The dust compartment of a sweeper has a round, moulded cover. Staff set its lower edge in first, tilted by a few degrees, then swing it shut against a latch at the top. Your part holds the lower edge.

On the cover's inside two bosses end in one plane, 40 mm apart, with cored holes for 2.9 mm thread-forming screws. Take the line through them as datum. The lower rim of the compartment's mouth, of 92 mm radius, crosses about 8.5 mm below that line at its middle. The rim's rear face lies about 1 mm outward of the plane of the bosses' ends.

A soft foam seal pushes the cover outward, with an estimated 10 N at this edge. The cover comes off at each bag change. 2,000 a year.

A hook moulded onto the cover would be an undercut, and would be brittle just where staff lever on it. A flat steel plate screwed to the bosses avoids both.

It is laser-cut from 1.5 mm galvanised sheet and needs no bend, because the bosses already end about 1 mm behind the rim's rear face. Two 3.2 mm holes, 40 mm apart, take the screws.

The plate is 50 mm wide at the screws. Its tip reaches 13 mm below them, so it lies about 4 mm behind the rim: enough to hold, and short enough to tilt in. The sides slope to a tip 20 mm wide, since the round rim rises to both sides. The corners are rounded for fingers.

The load hardly matters: 10 N × 13 mm = 130 N mm, under 10 MPa on a section 40 mm wide.

The part in build123d (millimetres):

```python
"""Cover hook. Hooks behind the bottom of the compartment's mouth.

Drawn in the cover's own frame: x runs to the sweeper's left, y up the cover and z outward.
The datum, the line through the two bosses' ends, lies at y = -99, z = -15.7.
"""

import math
from build123d import *

SIDES = (1, -1)  # left, right
HOOK_SEAT = -15.7
HOOK_SCREWS = [(s * 20, -99) for s in SIDES]


def both(half):
    """Corners of one side, and their mirror images."""
    return [*half, *((-c[0], *c[1:]) for c in reversed(half) if c[0])]


def rounded_path(corners, inset=0, closed=True):
    """Lines and arcs through corners (u, v, radius), moved by inset to the left of the way round."""
    points, edges, stops = [Vector(c[0], c[1]) for c in corners], [], []
    for k, (point, corner) in enumerate(zip(points, corners)):
        come = (point - points[k - 1] if closed or k else points[1] - point).normalized()
        go = (points[(k + 1) % len(points)] - point).normalized() if closed or k < len(points) - 1 else come
        turn = math.atan2(come.cross(go).Z, come.dot(go))
        inward = Vector(0, 0, 1).cross(come + go).normalized()
        point = point + inward * inset / math.cos(turn / 2)
        if len(corner) > 2 and corner[2]:
            radius = max(corner[2] - inset * math.copysign(1, turn), 0.3)
            leg, rise = radius * math.tan(abs(turn) / 2), radius * (1 / math.cos(turn / 2) - 1)
            stops.append((point - come * leg, point + inward * math.copysign(rise, turn), point + go * leg))
        else:
            stops.append((point,))
    for stop, following in zip(stops, stops[1:] + stops[:closed]):
        if len(stop) > 1:
            edges.append(Edge.make_three_point_arc(*stop))
        if (following[0] - stop[-1]).length > 1e-6:
            edges.append(Edge.make_line(stop[-1], following[0]))
    return Wire(edges)


def outline(corners, inset=0):
    """A closed outline, whichever way round its corners are given."""
    area = sum(a[0] * b[1] - a[1] * b[0] for a, b in zip(corners, [*corners[1:], corners[0]]))
    return rounded_path(corners if area > 0 else corners[::-1], inset)


def pierce(d, points):
    """Round holes in the sketch of a plate."""
    with Locations(*points):
        Circle(d / 2, mode=Mode.SUBTRACT)


with BuildPart() as hook:
    with BuildSketch(Plane.XY.offset(HOOK_SEAT - 1.5)):
        add(Face(outline(both([(10, -112, 2), (25, -103, 2), (25, -93, 3)]))))
        pierce(3.2, HOOK_SCREWS)
    extrude(amount=1.5)

result = hook.part
```
